Play in a foam cutter's plastic slide must be taken up by a spring inside the slider, pressing with about 1.2 N on the column's web, 10 mm behind the slider's inner face, and 0.5 N on the column's left lip, 11.25 mm from the centre line and up to 5.4 mm behind that face. It can be held by an M3 screw on the centre line, 6.5 mm below the slider's upper end, and a 5 mm peg stands at 10 mm down and 8 mm right. Cords run 7.5 mm to each side of the centre line, 5 mm behind the face, and the spring passes 5.6 mm screw heads on the web, centred 6 mm left and 6 mm right. It slides dry on waxed PVC; ten a year.

Two directions of push call for two fingers on one root. Hard phosphor bronze strip, 0.4 mm thick, is laser-cut and bent; it springs well and doesn't rust.

The root lies flat under the M3 screw's head, and a round notch against the peg stops it turning. A 5 mm flange on the left carries the side finger, outside the cord.

The web finger is 4 mm wide on the centre line, so it clears the screw heads by about 1 mm. It rises at 25° to the web. Formed 6° further open, it is pressed back 2.4 mm, and at about 0.5 N/mm that gives 1.2 N. Bending stress is 1.2 x 24 / 0.107 = 270 MPa, which hard strip bears.

The lip finger is 3 mm wide, longer and flatter, for the lighter push. Both end in a rounded toe and a tail bent back at 25°, so they slide either way without digging in.

CAD program (build123d, mm):

```python
"""Gib spring, drawn as fitted, with both fingers pressed in. x runs down from the slider's upper end, y to the left, and z from the slider's inner face toward the web. The root lies under the M3 screw's head; a notch round the peg clocks it."""

import math
from build123d import *

CLEAR = {2: 2.2, 2.5: 2.7, 3: 3.4}
TRUNK_W = 30
TRUNK_H, WALL = 12.4, 1.2
PLAY = 0.15
LID_IN = TRUNK_H - WALL
BEAD_OUT = TRUNK_W / 2 - WALL - PLAY
GROOVE = BEAD_OUT - WALL
LIP = GROOVE - WALL
PEG_D = 5
Y_PEG, PEG_Y, CLAMP_AT = 10, 8, 6.5
SEAT_PLAY = 0.1
GIB_T, GIB_R, GIB_ROOT, GIB_BACK, GIB_SIDE, GIB_FLANGE = 0.4, 0.8, (2, 14.5), -6.5, 9.2, 5
GIB_KNEE, GIB_TAIL, GIB_TAIL_ANGLE = 17, 3, 25
GIB_FINGERS = {"web": (4, LID_IN - WALL - GIB_T, 25, 6), "lip": (3, LIP - GIB_SIDE, 4, 6)}  # width, rise, angle, degrees further when free
UP = (Align.CENTER, Align.CENTER, Align.MIN)


def finger_line(rise, angle):
    """A gib finger's middle line, as (along, out): from the root by the knee to a rounded toe that stands out by rise, and its tail, which leads in."""
    r, up, down = GIB_R + GIB_T / 2, math.radians(angle), math.radians(GIB_TAIL_ANGLE)
    high = rise + r * math.tan((up + down) / 2) * math.sin(up) - r * (1 - math.cos(up))
    toe = GIB_KNEE + high / math.tan(up)
    return [(GIB_ROOT[1], 0), (GIB_KNEE, 0), (toe, high), (toe + GIB_TAIL * math.cos(down), high - GIB_TAIL * math.sin(down))]


start, end = GIB_ROOT
roots = {"web": Plane((0, 0, GIB_T / 2), x_dir=(1, 0, 0), z_dir=(0, -1, 0)), "lip": Plane((0, GIB_SIDE - GIB_T / 2, GIB_FLANGE - GIB_FINGERS["lip"][0] / 2))}
with BuildPart() as gib:
    with BuildSketch(Plane.YZ.offset(start)) as angle:
        Polygon((GIB_BACK, 0), (GIB_SIDE, 0), (GIB_SIDE, GIB_FLANGE), (GIB_SIDE - GIB_T, GIB_FLANGE), (GIB_SIDE - GIB_T, GIB_T), (GIB_BACK, GIB_T), align=None)
        fillet(angle.vertices().sort_by_distance((GIB_SIDE - GIB_T, GIB_T, 0))[0], GIB_R)
        fillet(angle.vertices().sort_by_distance((GIB_SIDE, 0, 0))[0], GIB_R + GIB_T)
    extrude(amount=end - start)
    for name, (width, rise, slope, _) in GIB_FINGERS.items():
        with BuildLine(roots[name]) as finger:
            FilletPolyline(*finger_line(rise, slope), radius=GIB_R + GIB_T / 2)
        with BuildSketch(Plane(roots[name].origin + (end, 0, 0), x_dir=roots[name].z_dir, z_dir=(1, 0, 0))):
            Rectangle(width, GIB_T)
        sweep(path=finger.line)
    for x, y, d in ((CLAMP_AT, 0, CLEAR[3]), (Y_PEG, -PEG_Y, PEG_D + SEAT_PLAY)):
        with Locations((x, y)):
            Cylinder(d / 2, GIB_T, align=UP, mode=Mode.SUBTRACT)

result = gib.part
```
